- Intermediate reduction gear in a mini servo, on a fixed 1 mm steel pin. At stall it carries 0.035 N m; working speed is about 910 rpm.
- Datum: underside of its toothed rim, z up.
- A fixed bridge lies under the gear, within 3.4 mm of the axis, up to z 0.6. A Ø1.9 thrust pad on it reaches z 0.8.
- Driven 4:1 by a nylon pinion 6.5 mm away: 13 teeth, module 0.2, 20°, tip Ø3.16, z −0.2 to 1.85. The wheel below that pinion, Ø10.59, has its top at z −0.2.
- Drives, 4:1, a glass-filled PBT wheel on the same neighbouring axis: 32 teeth, module 0.325, 25°, tip Ø10.76, z 1.9–4.15.
- Fixed face above at z 4.45.
- Greased; 200,000 a year.

The bridge stands higher than the rim's underside, so the wheel has to hang round it. Its underside is hollowed 0.85 mm deep and 7.7 mm across at the mouth. The web then rides on the thrust pad with 0.05 mm of play, and the rim clears the bridge.

The wheel has 52 teeth and is 1.7 mm wide. Above it, an eight-tooth pinion runs to z 4.35 and covers the next wheel's full face. About 0.53 mm is left between the pinion's roots and the bore.

Acetal is unlike both the nylon and the glass-filled PBT it meets, and slides well on the steel pin. Pinion and wheel are moulded in one shot. The gate sits in a small well 0.3 mm deep, because the wheel below passes only 0.2 mm away and a gate pip on the face could touch it.

CAD program (CadQuery, mm):

```python
"""Second gear. Its gate lies in a well, so that the pip clears the first wheel."""

import math
import cadquery as cq

DRAFT = 0.5
LEAD_IN = 0.2
HOOD_PAD_TOP = 20.15


class Stage:
    def __init__(self, pinion, wheel, module, angle, shift, addendum, thicker, rounds, gap, face):
        self.pinion, self.wheel, self.module, self.angle = pinion, wheel, module, angle
        self.shift, self.addendum, self.thicker = shift, addendum, thicker
        self.rounds, self.gap, self.face = rounds, gap, face


STAGES = [Stage(7, 34, 0.3, 25, 0.35, 1.2, 0.3, (0.35, 0.35), 0.075, 1.1),
          Stage(13, 52, 0.2, 20, 0.4, 1.4, 0.25, (0.35, 0.35), 0.05, 1.7),
          Stage(8, 32, 0.325, 25, 0.45, 1.4, 0.55, (0.3, 0.55), 0.07, 2.25),
          Stage(8, 20, 0.51, 22.5, 0.39, 1.08, -0.05, (0.45, 0.52), 0.1, 3.9)]
BACKLASH = 0.04  # off the wheels' teeth
CENTRES = [stage.module * (stage.pinion + stage.wheel) / 2 for stage in STAGES]
AXIAL_PLAY = 0.05
WHEEL_GAP = 0.2
WEB_HUB_D, WEB_RIM, WEB_DEPTHS = 3.2, 1, (0.35, 0.85, 0.45)  # cored underside of the wheels
WELL_AT, WELL_D, WELL_DEPTH = 4, 1.1, 0.3  # gate well under the second wheel's rim
SECOND_Z = HOOD_PAD_TOP + AXIAL_PLAY - WEB_DEPTHS[1]
THIRD_Z = SECOND_Z + STAGES[1].face + WHEEL_GAP
WHEEL_Z = THIRD_Z + STAGES[2].face + WHEEL_GAP
SECOND_H = WHEEL_Z - SECOND_Z
BORE_PLAY = 0.04
SECOND_PIN_D = 1


def lean(height, angle=DRAFT):
    return height * math.tan(math.radians(angle))


def polar(radius, angle):
    return radius * math.cos(angle), radius * math.sin(angle)


def wheel_tip(k):
    stage = STAGES[k]
    return stage.module * (stage.wheel / 2 + 1 - stage.shift)


def wheel_root(k):
    stage = STAGES[k]
    return CENTRES[k] - pinion_tip(k) - stage.gap


def pinion_tip(k):
    stage = STAGES[k]
    return stage.module * (stage.pinion / 2 + stage.addendum)


def pinion_root(k):
    return CENTRES[k] - wheel_tip(k) - STAGES[k].gap


def involute_outline(stage, teeth, thicker, root, tip, root_round, phase):
    """A spur gear's section. The flanks run radially inside the base circle, and blend into the root. With phase 0 a tooth lies on +X, with 0.5 a gap."""
    alpha, pitch, blend = math.radians(stage.angle), 2 * math.pi / teeth, root_round * stage.module
    base, reach = stage.module * teeth / 2 * math.cos(alpha), root + blend
    foot = (math.pi / 2 + thicker) / teeth + math.tan(alpha) - alpha

    def flank(roll):
        """Radius and angle from the tooth's middle, that far along the base circle's tangent."""
        return math.hypot(base, roll), foot - roll / base + math.atan(roll / base)

    first, last = max(math.sqrt(max(reach ** 2 - base ** 2, 0)) - blend, 0), math.sqrt(tip ** 2 - base ** 2)
    points = [flank(first + (last - first) * share) for share in (0, 0.35, 0.6, 0.8, 1)]
    if first:
        start, end = points[0], (root, foot - first / base + math.atan((first + blend) / base))
    else:
        start, end = (math.sqrt(reach ** 2 - blend ** 2), foot), (root, foot + math.asin(blend / reach))
    section = cq.Workplane("XY")
    for k in range(teeth):
        mid = (k + phase) * pitch
        rise, fall = [[polar(r, mid + side * turn) for r, turn in (start, end, *points)] for side in (-1, 1)]

        low, bottom, *curve = rise
        section = section.lineTo(*bottom) if k else section.moveTo(*bottom)
        section = section.radiusArc(low, blend)
        if not first:
            section = section.lineTo(*curve[0])
        section = section.threePointArc(curve[1], curve[2]).threePointArc(curve[3], curve[4])

        low, bottom, *curve = fall
        section = section.lineTo(*curve[4])
        section = section.threePointArc(curve[3], curve[2]).threePointArc(curve[1], curve[0])
        if not first:
            section = section.lineTo(*low)
        section = section.radiusArc(bottom, blend)
    return section.close()


def wheel_outline(k):
    stage = STAGES[k]
    return involute_outline(stage, stage.wheel, -stage.thicker - BACKLASH / stage.module, wheel_root(k), wheel_tip(k), stage.rounds[1], 0)


def pinion_outline(k):
    """A gap faces its wheel, which lies toward -X in the second stage and toward +X in the others."""
    stage = STAGES[k]
    phase = 0.5 + (stage.pinion / 2 if k == 1 else 0)
    return involute_outline(stage, stage.pinion, stage.thicker, pinion_root(k), pinion_tip(k), stage.rounds[0], phase)


def compound_gear(stage, pin, height, sunk=False):
    """The wheel of one stage under the pinion of the next; a sunk gear rides on its web. Origin: the wheel's underside."""
    face, depth, rim = STAGES[stage].face, WEB_DEPTHS[stage], wheel_root(stage) - WEB_RIM
    core = cq.Workplane(obj=cq.Solid.makeCone(rim, rim - depth / 4, depth))
    if not sunk:
        core = core.cut(cq.Workplane(obj=cq.Solid.makeCone(WEB_HUB_D / 2 - depth, WEB_HUB_D / 2, depth)))
    bore = cq.Workplane("XY").circle((pin + BORE_PLAY) / 2).extrude(height)
    lead_in = cq.Solid.makeCone(pin / 2 + LEAD_IN, pin / 2, LEAD_IN, pnt=cq.Vector(0, 0, depth if sunk else 0))
    return (
        wheel_outline(stage).extrude(face)
        .union(pinion_outline(stage + 1).extrude(height))
        .cut(core)
        .cut(bore)
        .cut(cq.Workplane(obj=lead_in))
    )


well = cq.Workplane(obj=cq.Solid.makeCone(WELL_D / 2, WELL_D / 2 - lean(WELL_DEPTH, 10), WELL_DEPTH))
well = well.translate((*polar(WELL_AT, math.pi / STAGES[2].pinion), 0))

result = compound_gear(1, SECOND_PIN_D, SECOND_H, sunk=True).cut(well)
```
